Here is the centre of a two-blade helicopter rotor, 120 a year. It joins the mast to a spindle that carries both blades. Datum: the crossing of the mast's and the spindle's axes, sizes in mm.

- Mast: ground to 14.98, top end 8 below the datum, with a 4.1 cross hole 21 below, parallel to the spindle.
- Spindle: diameter 10, level. It floats in two rubber rings, 17 outside and 8.5 long, which spacers, 16 outside, hold in at 24 either side of the mast's axis. It must be able to tilt a few degrees.
- Two swashplate arms: each hinges on an M3 screw 25 below and 11.5 from the mast's axis along the spindle, one on each side. Their bearings start 10.5 from the centre plane.
- A cap is held on top by one M3 screw, 13 above.

Torque peaks at 26 N m at 1,200 rpm. The blades' pull passes through the spindle. No play on the mast is allowed.

Play between hub and mast would hammer itself larger, so the hub clamps. A 2.2 mm slit opens the lower stem, and an M4 bolt through stem and mast draws it shut. The same bolt is a positive drive if the clamp slips: 26 N m across 15 mm is 1.73 kN on each side, or 138 MPa in a plain 4 mm shank. A class 12.9 bolt takes that easily.

The rubber rings sit in 17 mm seats, 8 mm deep, so the spacers squeeze them by 0.5 mm. Between them the spindle runs through a 12 mm hole, and the 1 mm all round leaves room for 3.5 degrees of tilt. The 16 mm spacers tilt with the spindle, though, and would strike the rims of plain seats at about 1.6 degrees, which is too little. So the outer 1 mm of each seat is opened to 20 mm. At 3.5 degrees a spacer's edge reaches 8 cos 3.5° + 24 sin 3.5° = 9.45 mm from the seat's axis and dips 0.53 mm into the mouth, which leaves about 0.5 mm both outward and inward. The rubber keeps the other 7 mm of its seat. At least 4.5 mm of metal surrounds each seat, and 3 mm its widened mouth.

The stem is 30 x 21 mm. Its flat sides stand where the arms' bearings start, and each has a blind M3 thread beside the mast's bore.

I mill it from 7075: the bores cross at right angles, and the slit needs a strong, springy metal. The upper corners are cut off for weight.

The part in build123d (millimetres):

```python
"""Hub."""

import math
from build123d import *

MAST_D = 15
MAST_Z = (365, 579)
LEAD_IN = 0.4
HUB_Z = 587
HUB_HALF, HUB_STEM, HUB_FOOT, HUB_TOP, HUB_BOLT_Z, HUB_SLIT = 24, (15, 10.5), 556, 600, 566, 2.2
SPINDLE_D = 10
DAMPER = (17, 8)
SPACER_ROOM = (20, 1)  # the seats' widened mouths, where the spacers tilt with the spindle
GRIP_R = 13
FOLLOWER_PIVOT = (-11.5, 562)
COARSE = {3: 0.5, 4: 0.7, 5: 0.8, 6: 1.0}
X, Y, Z = Vector(1, 0, 0), Vector(0, 1, 0), Vector(0, 0, 1)
SIDES = (1, -1)  # right, left
ON_BASE = (Align.CENTER, Align.CENTER, Align.MIN)


def facing(point, way):
    """A place whose z points along way."""
    return Location(Plane(Vector(point), z_dir=Vector(way)))


def outline(points):
    """A face through corners (x, y), or (x, y, radius) where they are round."""
    corners, ends = [Vector(*p[:2]) for p in points], []
    for k, here in enumerate(corners):
        radius = points[k][2] if len(points[k]) > 2 else 0
        back, on = (corners[k - 1] - here).normalized(), (corners[(k + 1) % len(corners)] - here).normalized()
        half = math.radians(back.get_angle(on)) / 2
        reach = radius / math.tan(half)
        ends.append([here + back * reach, here + (back + on).normalized() * (radius / math.sin(half) - radius), here + on * reach] if radius else [here])
    edges = []
    for a, b in zip(ends, ends[1:] + ends[:1]):
        if len(a) > 1:
            edges.append(Edge.make_three_point_arc(*a))
        edges.append(Edge.make_line(a[-1], b[0]))
    face = Face(Wire(edges))
    return face if face.normal_at().Z > 0 else -face


def block(x0, x1, y0, y1, z0, z1):
    return Solid.make_box(abs(x1 - x0), abs(y1 - y0), abs(z1 - z0), Plane((min(x0, x1), min(y0, y1), min(z0, z1))))


def across(points, y0, y1):
    """A side outline (x, z), drawn out from y0 to y1."""
    return Solid.extrude(Pos(0, y0, 0) * (Plane.XZ * outline(points)), Y * (y1 - y0))


def along(points, x0, x1):
    """An end outline (y, z), drawn out from x0 to x1."""
    return Solid.extrude(Pos(x0, 0, 0) * (Plane.YZ * outline(points)), X * (x1 - x0))


def both_sides(half):
    """The whole of an outline that is given to one side of its second axis."""
    return half + [(-p[0], *p[1:]) for p in half[::-1]]


def boss(at, way, d, length, mode=Mode.ADD):
    with Locations(facing(at, way)):
        Cylinder(d / 2, length, align=ON_BASE, mode=mode)


def drill(at, way, d, depth):
    boss(at, way, d, depth, Mode.SUBTRACT)


def tap(at, way, d, depth):
    """A blind thread, with its core hole three pitches deeper."""
    drill(at, way, d, depth)
    drill(at, way, d - COARSE[d], depth + 3 * COARSE[d])


def seat(at, way, d, depth):
    """A bore with a lead-in."""
    drill(at, way, d, depth)
    with Locations(facing(at, way)):
        Cone(d / 2 + LEAD_IN, d / 2, LEAD_IN, align=ON_BASE, mode=Mode.SUBTRACT)


def hub_slit():
    """The hub's bolt draws it shut on the mast"""
    foot, end, half = HUB_FOOT - HUB_Z - 3, MAST_Z[1] - HUB_Z - 0.5, HUB_SLIT / 2
    return across([(-half, foot), (half, foot), (half, end, half - 0.05), (-half, end, half - 0.05)], -GRIP_R - 1, GRIP_R + 1)


(long, wide), foot, top = HUB_STEM, HUB_FOOT - HUB_Z, HUB_TOP - HUB_Z
with BuildPart() as part:
    add(along(both_sides([(wide, foot), (wide, -10, 6.5), (GRIP_R, -5.5, 8), (GRIP_R, 7, 6), (7, top, 3)]), -HUB_HALF, HUB_HALF))
    for side in SIDES:
        add(block(side * long, side * (HUB_HALF + 1), -20, 20, foot, -GRIP_R), mode=Mode.SUBTRACT)
        drill((side * HUB_HALF, 0, 0), -X * side, *SPACER_ROOM)
        seat((side * (HUB_HALF - SPACER_ROOM[1]), 0, 0), -X * side, DAMPER[0], DAMPER[1] - SPACER_ROOM[1])
        tap((side * FOLLOWER_PIVOT[0], side * wide, FOLLOWER_PIVOT[1] - HUB_Z), -Y * side, 3, 7)
    drill((-HUB_HALF, 0, 0), X, SPINDLE_D + 2, 2 * HUB_HALF)
    seat((0, 0, foot), Z, MAST_D, MAST_Z[1] - HUB_FOOT)
    add(hub_slit(), mode=Mode.SUBTRACT)
    drill((-long, 0, HUB_BOLT_Z - HUB_Z), X, 4.1, 2 * long)
    drill((0, 0, top), -Z, 3, top)

result = part.part
```
